We need a metal core that anchors a soft bumper on the thumb ring of a pair of thinning scissors. The datum is a small flat on the ring's rim, where an M2 x 0.4 hole goes through about 3 mm of steel; the core must not reach into the finger opening.

The bumper is moulded over the core. It stands on the flat, 4.3 mm in diameter and 3.8 mm high with a round nose, and needs at least 1 mm of soft material above the metal. It must neither pull off nor spin when the assembly is screwed in. Each closing stroke presses on the nose, with 30 N at worst. Wet hair and alcohol reach it. The threading tool has to stop 0.85 mm short of any shoulder. 6,000 a year.

The load is light: 30 N on a 2.5 mm shank is 6 MPa. Free-cutting 303 stainless steel therefore does without hardening, and the stud is turned, knurled and tumbled.

Its head is 3 mm in diameter and 1.2 mm long, on a shank of 2.5 mm diameter and 1.3 mm length. The step of 0.25 mm all round keys the bumper against pulling off, and 16 grooves 0.1 mm deep keep it from spinning. The head ends 2.5 mm above the flat, which leaves 1.3 mm of soft material under the nose.

The shank's lower end is the shoulder that seats on the flat. Below it a relief of 1.5 mm diameter and 1.1 mm length lets the threading tool stop in time. The M2 stem is 2.9 mm long, so it stays within the rim.

CAD program (FreeCAD, mm):

```python
"""Bumper stud."""

import FreeCAD as App
import Part
from FreeCAD import Vector

CHAMFER = 0.3
SHANK_D, SHANK_L, KNURL_D, KNURL_L = 2.5, 1.3, 3, 1.2
RIBS, RIB_H = 16, 0.1
STEM_D = 2
STEM_L = 2.9
STEM_NECK_D = 1.5
NECK_L = 1.1


def threaded_end(d, length, neck_d, neck_from, neck_l):
    """Half section of a thread with its relief, from the shoulder down to the axis."""
    return [(neck_d / 2, -neck_from), (neck_d / 2, -neck_from - neck_l), (d / 2, -neck_from - neck_l),
            (d / 2, CHAMFER - length), (d / 2 - CHAMFER, -length), (0, -length)]


profile = [(0, SHANK_L), (SHANK_D / 2, SHANK_L), (SHANK_D / 2, 0),
           *threaded_end(STEM_D, STEM_L, STEM_NECK_D, 0, NECK_L)]
points = [Vector(x, 0, z) for x, z in profile]
stud = Part.Face(Part.makePolygon(points + points[:1])).revolve(Vector(0, 0, 0), Vector(0, 0, 1), 360)

r = KNURL_D / 2
corners = [Vector(r + RIB_H, 0, SHANK_L), Vector(r, RIB_H, SHANK_L),
           Vector(r - RIB_H, 0, SHANK_L), Vector(r, -RIB_H, SHANK_L)]
groove = Part.Face(Part.makePolygon(corners + corners[:1])).extrude(Vector(0, 0, KNURL_L))
grooves = [groove.rotated(Vector(0, 0, 0), Vector(0, 0, 1), i * 360 / RIBS) for i in range(RIBS)]
knurl = Part.makeCylinder(r, KNURL_L, Vector(0, 0, SHANK_L)).cut(grooves)

result = stud.fuse(knurl).removeSplitter()
Part.show(result)
```
